A 31 kg satellite terminal stands on four of these, on a plywood hatch lid of a fast boat; that makes 48 a year.

Heights are from the lid's upper face. The lid is 12 mm thick with a 9 mm hole under each post, and a 3 mm rubber pad keeps water out of it. Above, a metal block on the terminal's side has its underside at 83, with an M10 thread 16.5 deep on the same axis. The terminal's weight enters that block at 115.

In a slam each post takes 230 N sideways at that point. Keep within 46 mm diameter at the lid, to clear the latches. Sun and salt spray all year.

All features share one axis, so I turn the post from 6061 bar and powder-coat it black against salt.

Above the pad it stands 80 mm to the block. An M10 stud, 14 mm long, screws into the block, with a 3 mm relief so that the shoulder seats fully. The foot is 44 mm across: it spreads the load on the plywood and covers the pad. An M8 thread, 20 deep, takes a screw from under the lid, so nothing is exposed on deck.

From the foot the body narrows by a cone to 20 mm and then to a 15 mm shank. At the shank's lower end the slam gives 230 × 85 / 331 = 59 MPa. The stud's relief, 7.75 mm across, is the weakest place, with 230 × 32 / 45.7 = 161 MPa against a yield near 276. But slams repeat, and over a long life 6061 bears only about 97 MPa, so the shoulder must carry this bending. Stud and shoulder are masked from the powder, and the block's face under the shoulder must be bare too, since paint creeps and the clamping would go. The post, gripped by its 20 mm collar, is tightened into the block with threadlocker to 10 N m. That clamps with about 10000 / (0.2 × 10) = 5000 N, and the shoulder, a ring of 15 by 10 mm, opens only at 5000 × 2.7 = 13500 N mm, against 230 × 32 = 7360.

The model, in OpenSCAD:

```openscad
// Cradle post. z = 0 is the foot's underside, which lies on the pad, 3 above the lid's upper face.

$fn = 96;

PITCH = 1.5;  // M10

SHEER = 1248;  // top edge of the hull's sides; like LID_Z, LID_TOP and BLOCK_Z, a height from the boat's own zero
RELIEF = 3;  // width of the groove behind a turned thread

// The profile of a thread from a shoulder at z0, with its relief, to its chamfered tip.
function stud_end(d, z0, z1) =
    let (root = d / 2 - 0.75 * PITCH)
    [[root, z0], [root, z0 + RELIEF], [d / 2, z0 + RELIEF], [d / 2, z1 - 1], [d / 2 - 1, z1]];

PLY = 12;
SEAL_GAP = 5;
LID_Z = SHEER + SEAL_GAP;
LID_TOP = LID_Z + PLY;
POST_THREAD = 20;
POST_STUD = 10;
BLOCK_Z = 1348;
PAD_T = 3;
POST_FOOT = 44;
POST_H = BLOCK_Z - LID_TOP - PAD_T;
POST_PROFILE = [
    [POST_FOOT / 2, 0],
    [POST_FOOT / 2, 5],
    [10, 11],
    [10, 24],
    [7.5, 27],
    [7.5, POST_H],
    each stud_end(POST_STUD, POST_H, POST_H + 14)
];
profile = [[0, POST_THREAD], [4, POST_THREAD], [4, 0], each POST_PROFILE, [0, POST_H + 14]];

rotate_extrude()
    polygon(profile);
```
